Design the shaft of a servo motor. z = 0 is the mounting face, with z positive toward the driven end.

- Coupling: plain 24 h6 from z = 5 to the tip at z = 55.
- Load at the tip: 980 N radial, 490 N axial either way. Torque peaks at 21.6 N m, speed at 3,000 r/min.
- Lip seal for 30 mm, z = −4 to 3.
- Bearing 30 × 62 × 16, z = −6.5 to −22.5, located both ways; a 1.5 mm circlip holds its front.
- Rotor core and end rings: bore 34, z = −27 to −105, pressed on from the rear; key 10 × 8 × 70 centred at z = −66, standing 3 into the core.
- Bearing 20 × 47 × 14, front face at z = −121.
- Encoder carrier: 1:10 taper, 10 across at the shaft's end, z = −146; central M3 screw engaging 9; 2 mm pin 3.8 off the axis, reaching in 3, in line with the key.
- 20,000 a year.

The coupling's 24 mm end decides the strength. Its undercut at z = 5 is 23.6 mm across and sees 980 N × 50 mm = 49 N m, or 38 MPa in bending, with 8 MPa of shear at peak torque. C45 carries that easily, even with the notch's effect, so I turn the shaft from bar and grind the fits.

The steps fall away from a 38 mm collar toward both ends, so each piece slides on freely until it reaches its own seat. The collar is the stop for the front bearing on one side and the rotor's core on the other. The seal's land is 29.96 mm, just under the 30.01 mm journal, so the bearing passes it. It is induction-hardened against the lip.

Undercuts 1.6 mm wide let the grinding wheel run out at the fits' shoulders. The keyseat is 5 mm deep. A 2.03 mm slot in the stub takes the carrier's pin and lies in line with the keyseat, so both are cut in one set-up.

The model, in CadQuery:

```python
"""Shaft."""

from math import radians, tan
import cadquery as cq

SHAFT_D, SHAFT_TIP_Z, SHAFT_USABLE = 23.99, 55, 50
PITCH = {3: 0.5, 4: 0.7, 5: 0.8}
HOUSING_Z, HOUSING_L = -16, 111
REAR_Z = HOUSING_Z - HOUSING_L
FRONT_BEARING = (30, 62, 16)
FRONT_BEARING_Z = -6.5
BEARING_BACK_Z = FRONT_BEARING_Z - FRONT_BEARING[2]
REAR_BEARING, REAR_BEARING_TOP = (20, 47, 14), 6
SHEET = 0.5
SHEETS = 144
STACK_Z, STACK_L = -30, SHEET * SHEETS
STACK_MID_Z = STACK_Z - STACK_L / 2
CORE_BORE = 34
END_RING_T = 3
KEY_W = 10
KEY_H = 8
KEY_L = 70
KEYSEAT = 5
COLLAR_D, NECK_D = 38, 26
STUB_D, STUB_TAPER = 11, 1 / 10  # at its shoulder; the taper centres the disc carrier without play
CIRCLIP_GROOVE_D = 28.6
CIRCLIP_GROOVE_W = 1.6
JOURNAL_FIT, CORE_FIT = 0.01, 0.04
STUB_Z, SHAFT_END_Z = -136, -146
CARRIER_FLOOR = 3
PIN_D = 2
PIN_R = 3.8
PIN_SLOT_W = PIN_D + 0.03
PIN_SLOT_L = 4.5
PIN_SLOT_FLOOR = PIN_R - PIN_D / 2 - 0.2


def slope(depth, angle):
    return abs(depth) * tan(radians(angle))


def section(corners):
    """A half section (radius, z) to revolve about z."""
    return cq.Workplane("XZ").polyline(corners).close()


def tap_depths(d, engaged):
    """Depth of the thread and of the drilled hole for a screw that goes in so far."""
    return engaged + 1.6 * PITCH[d], engaged + 3.3 * PITCH[d]


def tapped(d, engaged):
    """A blind tapped hole down from z = 0, ending in the point of a 140 degree drill."""
    (thread, hole), core = tap_depths(d, engaged), (d - PITCH[d]) / 2
    return section(
        [(0, 0), (d / 2, 0), (d / 2, -thread), (core, -thread), (core, -hole), (0, -hole - slope(core, 20))]
    ).revolve(360, (0, 0, 0), (0, 1, 0))


CORE_Z = STACK_Z + END_RING_T
CORE_END_Z = STACK_Z - STACK_L - END_RING_T
REAR_JOURNAL_Z = REAR_Z + REAR_BEARING_TOP
SEAL_LAND_D = FRONT_BEARING[0] - 0.04
STUB_SCREW_L = 12


def shaft_steps():
    """(diameter, from, to) of each step, tip first."""
    land_z, groove_z = SHAFT_TIP_Z - SHAFT_USABLE, FRONT_BEARING_Z + CIRCLIP_GROOVE_W
    return dict(
        end=(SHAFT_D, SHAFT_TIP_Z, land_z),
        seal=(SEAL_LAND_D, land_z, groove_z),
        groove=(CIRCLIP_GROOVE_D, groove_z, FRONT_BEARING_Z),
        front=(FRONT_BEARING[0] + JOURNAL_FIT, FRONT_BEARING_Z, BEARING_BACK_Z),
        collar=(COLLAR_D, BEARING_BACK_Z, CORE_Z),
        core=(CORE_BORE + CORE_FIT, CORE_Z, CORE_END_Z - 1),
        neck=(NECK_D, CORE_END_Z - 1, REAR_JOURNAL_Z),
        rear=(REAR_BEARING[0] + JOURNAL_FIT, REAR_JOURNAL_Z, STUB_Z),
        stub=(STUB_D, STUB_Z, SHAFT_END_Z),
    )


RELIEF_W, RELIEF_DEPTH = 1.6, 0.2
SHAFT_RELIEFS = dict(end=-1, front=-1, core=1, rear=1, stub=1)  # the ground steps, and the side of their shoulder
SHAFT_CHAMFERS = dict(end=(1, 1, 1), seal=(1, 0.7, 2), core=(-1, 0.5, 1), neck=(-1, 0.5, 0.5), rear=(-1, 0.5, 1), stub=(-1, 0.5, 0.5))  # side, depth, length
CENTRE_D = 5


def stub_radius(z):
    return (STUB_D - STUB_TAPER * (STUB_Z - z)) / 2


def shaft_profile():
    points = []
    for name, (d, high, low) in shaft_steps().items():
        radius = stub_radius if name == "stub" else lambda z: d / 2
        ends = {1: [(radius(high), high)], -1: [(radius(low), low)]}
        if name in SHAFT_CHAMFERS:
            side, deep, long = SHAFT_CHAMFERS[name]
            z = ends[side][0][1]
            crest = z - side * long
            ends[side] = [(radius(z) - deep, z), (radius(crest), crest)][::side]
        if name in SHAFT_RELIEFS:
            side = SHAFT_RELIEFS[name]
            z, root = ends[side][0][1], d / 2 - RELIEF_DEPTH
            edge = z - side * RELIEF_W
            ends[side] = [(root, z), (root, edge), (radius(edge), edge)][::side]
        points += ends[1] + ends[-1]
    return points


shaft = section(
    [(0, SHAFT_TIP_Z - slope(CENTRE_D / 2, 60)), (CENTRE_D / 2, SHAFT_TIP_Z), *shaft_profile(), (0, SHAFT_END_Z)]
).revolve(360, (0, 0, 0), (0, 1, 0))

keyway = (
    cq.Workplane("XZ", origin=(0, CORE_BORE / 2 - KEYSEAT, STACK_MID_Z))
    .slot2D(KEY_L, KEY_W, 90)
    .extrude(-KEY_H)
)
pin_slot = (
    cq.Workplane("XZ", origin=(0, PIN_SLOT_FLOOR, SHAFT_END_Z))
    .slot2D(2 * PIN_SLOT_L, PIN_SLOT_W, 90)
    .extrude(-STUB_D / 2)
)
stub_hole = (
    tapped(3, STUB_SCREW_L - CARRIER_FLOOR)
    .rotate((0, 0, 0), (1, 0, 0), 180)
    .translate((0, 0, SHAFT_END_Z))
)

result = shaft.cut(keyway).cut(pin_slot).cut(stub_hole)
```
